Please design the corner upright of a robot cart's frame. Four of them stand on a 20 mm steel base plate and carry a 20 mm steel deck 931 mm above it. Horizontal rails join them at top and bottom, so treat both ends as built in.

The arm on the deck brakes hard: 200 N sideways, shared by the four, and the deck may move 0.05 mm at most. Each upright also carries up to 2 kN downward.

A 2 mm end skin lies against the outer face. It is held on that face's centre line by M5 screws at 90, 250, 465, 682 and 885 mm above the base plate, put in from outside with no access behind. The cart stands in a machine shop with coolant about. We need 240 a year.

Sideways stiffness decides this post; the 2 kN is only about 2 MPa. I take S235 square tube, which welds easily and is equally stiff both ways. At 60 × 60 × 5 mm with 8 mm corners its second moment is about 520,000 mm⁴. Built in at both ends over 931 mm, it gives 12EI/L³ = 1,620 N/mm, so its 50 N share moves it 0.03 mm. A 50 × 50 × 4 tube would move 0.07 mm and miss the limit.

The 5 mm wall also takes the skin's screws directly: M5 has six turns of thread in it, so no nuts are needed inside a closed tube. The five holes go through the outer wall only.

The post is sawn square to 931 mm. The threads are cut after welding, through a jig, so that weld shrinkage does not shift them against the skin. Powder coating follows, with the five threaded holes plugged, since the coat would jam an M5 screw.

The part in CadQuery (millimetres):

```python
"""Frame post."""

import cadquery as cq

CASTER_H, BASE_T = 110, 20
FLOOR = CASTER_H + BASE_T
DECK_TOP, DECK_T = 1081, 20
FRAME_TOP = DECK_TOP - DECK_T
TUBE, TUBE_WALL, TUBE_R = 60, 5, 8  # frame of square tube
POST_H = FRAME_TOP - FLOOR
POST_SCREWS = (220, 380, 595, 812, 1015)


def square_tube(w, h, wall, r, length):
    outer = cq.Workplane("XY").rect(w, h).extrude(length).edges("|Z").fillet(r)
    inner = (
        cq.Workplane("XY")
        .rect(w - 2 * wall, h - 2 * wall)
        .extrude(length)
        .edges("|Z")
        .fillet(r - wall)
    )
    return outer.cut(inner)


screw_holes = (
    cq.Workplane("YZ", origin=(-TUBE / 2, 0, 0))
    .pushPoints([(0, z - FLOOR) for z in POST_SCREWS])
    .circle(5 / 2)
    .extrude(TUBE_WALL)
)

result = square_tube(TUBE, TUBE, TUBE_WALL, TUBE_R, POST_H).cut(screw_holes)
```
